A lever latch on a cabinet door pulls the door on to its rubber seal. This is the fixed half, on the door frame. Dimensions start at the lever's pin with the door shut; "behind" means towards the frame.

- The frame's face lies 58 mm behind the pin, on a strip 30 mm wide. A solid steel pad, 30 x 50 mm, backs it; nothing may pierce the pad, because gas lies behind
- The lever carries a roller, 8 mm in diameter, which rests 28 mm behind the pin and level with it
- Lifting the lever by 35° swings the roller down and clear
- The lever's slot is 10 mm wide. It leaves free what lies more than 9 mm behind the pin and less than 17.5 mm above it, but for a 4 mm radius in that corner
- Draws the door in by the last 4 mm, then holds it without a spring
- A door merely pushed to must catch by itself
- The hung door may sit 1.5 mm to either side
- Pull on the roller: 120 N from the seal, 280 N if the handle is forced
- 240 a year, touched by gloves

The roller needs a hook that it can pass under and settle behind. Its holding face stands 24 mm behind the pin, one roller radius short of 28. Below that face a 45° ramp draws the door in, up to a crest 5 mm under the pin's level. Past the crest, the seal's own push lifts the roller towards the pin's level and keeps the lever shut. The hook's sloped front pushes the roller down when the door is only pushed to.

The arm is 5 mm wide, which leaves 2.5 mm on each side in the lever's slot. Where it bends down to the foot it is about 8 mm thick. At 280 N on the crest, 15 mm below its middle there, it sees 280 x 15 / 53 + 280 / 40 = 86 MPa. Low on the ramp the same force acts at 45° and gives about 160 MPa, still below the 205 MPa yield of cast 304.

The 24 x 38 x 4 mm foot takes four M4 screws into blind holes in the pad. Its slots allow 1.5 mm each way, to meet the hung door.

Hook, ramp and foot in one piece would take long to mill. At 240 a year a wax tool pays, and the casting only needs its slots cut and its surface polished.

Left square, the edges along both sides of the hook and round the front of the foot could tear a glove. They are rounded by 0.5 mm in the wax, which leaves the roller a face 4 mm wide.

The part in CadQuery (millimetres):

```python
"""Keeper."""

import cadquery as cq

CLEAR = {3: 3.4, 4: 4.5, 5: 5.5, 6: 6.6, 8: 9}
LATCH_W = 24
LATCH_Y = -58
LATCH_BACK = 34
ROLLER_ARM = 28
ROLLER_D = 8
KEEPER_H, KEEPER_T, KEEPER_Z, KEEPER_ARM, KEEPER_ROOT, KEEPER_SCREWS = 38, 4, 2, 5, 14, (13, 24)
KEEPER_SHIFT = 1.5  # each way in its slots, to meet the fork of the hung door
HOOK_Y, HOOK_BROW, HOOK_TIP, HOOK_CREST, HOOK_THROAT, HOOK_TOP = 11, 5, (16.5, -12.5), -5, 6, 15
EDGE_R = 0.5  # on the edges that a glove touches


def outline(*corners):
    """A polygon; a corner (u, v, r) is rounded."""
    points = [corner[:2] for corner in corners]
    shape = cq.Sketch().polygon(points + points[:1])
    for corner in corners:
        if len(corner) == 3:
            u, v, r = corner
            shape = shape.reset().vertices(cq.selectors.NearestToPointSelector((u, v, 0))).fillet(r)
    return shape.reset()


def keeper_casting():
    """The sloped nose cams the roller under when the door is pushed to. The roller then climbs the ramp, draws the door in by 4 and settles behind the crest."""
    jamb, seat = -LATCH_Y, ROLLER_ARM - ROLLER_D / 2
    root = jamb - KEEPER_T
    plate = (
        cq.Workplane("XZ", origin=(0, jamb, KEEPER_Z))
        .rect(LATCH_W, KEEPER_H)
        .extrude(KEEPER_T)
        .edges("|Y")
        .fillet(4)
        .faces("<Y")
        .edges()
        .fillet(EDGE_R)
    )
    low, high = (KEEPER_Z + way * KEEPER_ROOT / 2 for way in (-1, 1))
    back = [(root, high), (root - KEEPER_T, high, 4), (LATCH_BACK + 4, HOOK_TOP, 10), (HOOK_Y, HOOK_TOP, 4)]
    nose = [(HOOK_Y, HOOK_BROW, 6), (*HOOK_TIP, 2), (seat, HOOK_CREST, 2)]
    hook = outline(*back, *nose, (seat, HOOK_THROAT, 2), (LATCH_BACK + 4, HOOK_THROAT, 6), (root - KEEPER_T, low, 4), (root, low))
    arm = cq.Workplane("YZ").placeSketch(hook).extrude(KEEPER_ARM / 2, both=True)
    arm = arm.faces("<X or >X").edges("not >Y").fillet(EDGE_R)  # all but the end on the foot
    root_edges = cq.selectors.BoxSelector(
        (-KEEPER_ARM / 2 - 0.1, root - 0.1, low - 0.1),
        (KEEPER_ARM / 2 + 0.1, root + 0.1, high + 0.1),
        boundingbox=True,
    )
    return plate.union(arm).edges(root_edges).fillet(0.6)


slots = (
    cq.Workplane("XZ", origin=(0, -LATCH_Y, KEEPER_Z))
    .rarray(*KEEPER_SCREWS, 2, 2)
    .slot2D(2 * KEEPER_SHIFT + CLEAR[4], CLEAR[4])
    .extrude(KEEPER_T)
)

result = keeper_casting().cut(slots)
```
